This pad guides a boom's sliding steel sleeve sideways. It sits near the tip of the fixed inner beam, one on each side, and the sleeve runs over it for 700 mm.

The beam's wall is 8 mm thick, with a 20 mm bore for locating the pad. The sleeve's inner wall is 4 mm from the beam's face. Shim rings with a 20.5 mm bore go under the pad, normally 1 mm in all, and more as it wears. Leave about 0.35 mm of running play.

On sloping floors the sleeve leans on it with about 1.4 kN. There is no room for screw heads on the running side. Dust gets in, and grease may not be renewed. 300 a year.

Only 4 mm separates the two tubes. Taking off 1 mm of shim and 0.35 mm of play leaves a pad 2.65 mm thick, too thin to sink a screw head. So the pad holds by a spigot on its back, turned to 20.08 mm for a press fit in the 20 mm bore. It is 7 mm long: past the shim, 6 mm sits in the 8 mm wall.

Acetal slides on steel without regular grease. The disc is 60 mm across with a flat of 54 mm, or 2,290 mm², so 1.4 kN presses with 0.6 MPa. Wear should be slow, and shims recover it.

The outer 3 mm slopes back by 0.5 mm, which leads the sleeve on and keeps its edge from shaving the pad. The shape is round throughout, so it is turned from bar in short runs without a mould.

The part in FreeCAD (millimetres):

```python
"""Beam side pad."""

import FreeCAD as App
import Part
from FreeCAD import Vector

PRESS_FIT = 0.08
BEAM_W = 100
SLEEVE_W = 120
SLEEVE_WALL = 6
PAD_PLAY = 0.35
PUCK_D = 60
PUCK_SPIGOT = 20
SIDE_SHIM = 1
SIDE_PAD_T = (SLEEVE_W - BEAM_W) / 2 - SLEEVE_WALL - SIDE_SHIM - PAD_PLAY


def half_section(*corners):
    """The section (r, z) of a round piece, ready to revolve about z."""
    points = [Vector(r, 0, z) for r, z in corners]
    return Part.Face(Part.makePolygon(points + points[:1]))


spigot, t = (PUCK_SPIGOT + PRESS_FIT) / 2, SIDE_PAD_T
section = half_section((0, -7), (spigot - 0.5, -7), (spigot, -6.5), (spigot, 0), (PUCK_D / 2, 0), (PUCK_D / 2, t - 0.5), (PUCK_D / 2 - 3, t), (0, t))

result = section.revolve(Vector(0, 0, 0), Vector(0, 0, 1), 360)
Part.show(result)
```
